Two swinging hooks hold down the lid of a drone's electronics box, one on each flank. The origin is the hook's pivot, with y up toward the lid and x toward the side from which the lid's pin enters.

- It turns on a shoulder 5 mm in diameter and 4 mm long, which it shares with a rubber friction washer 2.5 mm thick; the washer should be squeezed by about 0.5 mm.
- The lid's pin is 4 mm thick, stands at (0, 30) when the lid is shut, and projects 2 mm beyond the box's wall.
- The hook swings 90 degrees to free the lid.
- A foam seal lifts the lid by about 1 mm before it is latched, and then pushes up with roughly 40 N on each hook.
- Fingers work it, in rain and dust. 200 a year.

Shoulder, washer and pin all leave 2 mm for the hook, so it is a flat blank of 2 mm sheet. I laser-cut it from 304 stainless, which needs no coating that the pin would rub off, and tumble it because fingers touch its edges.

The throat is 4.2 mm wide and follows an arc about the pivot, so the pin slides in without binding. The jaw above it rises by 1 mm toward its tip, 12 mm out. That ramp catches the lid while the seal still holds it up, and draws it down as the hook turns.

Behind the throat the spine is about 6 mm wide. The 40 N act 5 mm off its middle and give some 20 MPa with the direct pull, so the shape follows the fingers and the ramp, not strength. The pivot hole is 5.3 mm, and the squeezed washer keeps the hook wherever it is left.

The part in build123d (millimetres):

```python
"""Lid hook. It pivots at the origin; its throat, open to +x, follows the arc of the lid's pin, and its ramp draws the lid down."""

from build123d import *

PIN_D = 4
HOOK_L = 30
HOOK_W = 10
HOOK_T = 2
HOOK_SHOULDER = 5
HOOK_NOSE, HOOK_RAMP = 12, 1


def outline(corners):
    """A closed outline through corners (x, y), or (x, y, radius) where they are rounded."""
    if sum(a[0] * b[1] - a[1] * b[0] for a, b in zip(corners, corners[1:] + corners[:1])) < 0:
        corners = corners[::-1]
    with BuildSketch() as sketch:
        Polygon(*[corner[:2] for corner in corners], align=None)
        for x, y, *radius in corners:
            if radius:
                fillet(sketch.vertices().sort_by_distance((x, y, 0))[0], radius[0])
    return sketch.sketch


throat = PIN_D + 0.2
jaw = HOOK_L + throat / 2
with BuildPart() as hook:
    with BuildSketch():
        add(outline([(-HOOK_W / 2, -HOOK_W / 2, 4.9), (HOOK_W / 2, -HOOK_W / 2, 4.9), (HOOK_W / 2, HOOK_L),
                     (0.5, HOOK_L), (0.5, jaw), (HOOK_NOSE, jaw + HOOK_RAMP, 0.5), (HOOK_NOSE, HOOK_L + 7, 1.5), (-HOOK_W / 2 - 3, HOOK_L + 10, 2),
                     (-HOOK_W / 2 - 3, HOOK_L - 4, 3), (-HOOK_W / 2, HOOK_L - 9, 3)]))
        with BuildLine():
            path = CenterArc((0, 0), HOOK_L + 0.1, 70, 19.8)
        SlotArc(path, throat, mode=Mode.SUBTRACT)
        Circle(HOOK_SHOULDER / 2 + 0.15, mode=Mode.SUBTRACT)
    extrude(amount=HOOK_T)

result = hook.part
```
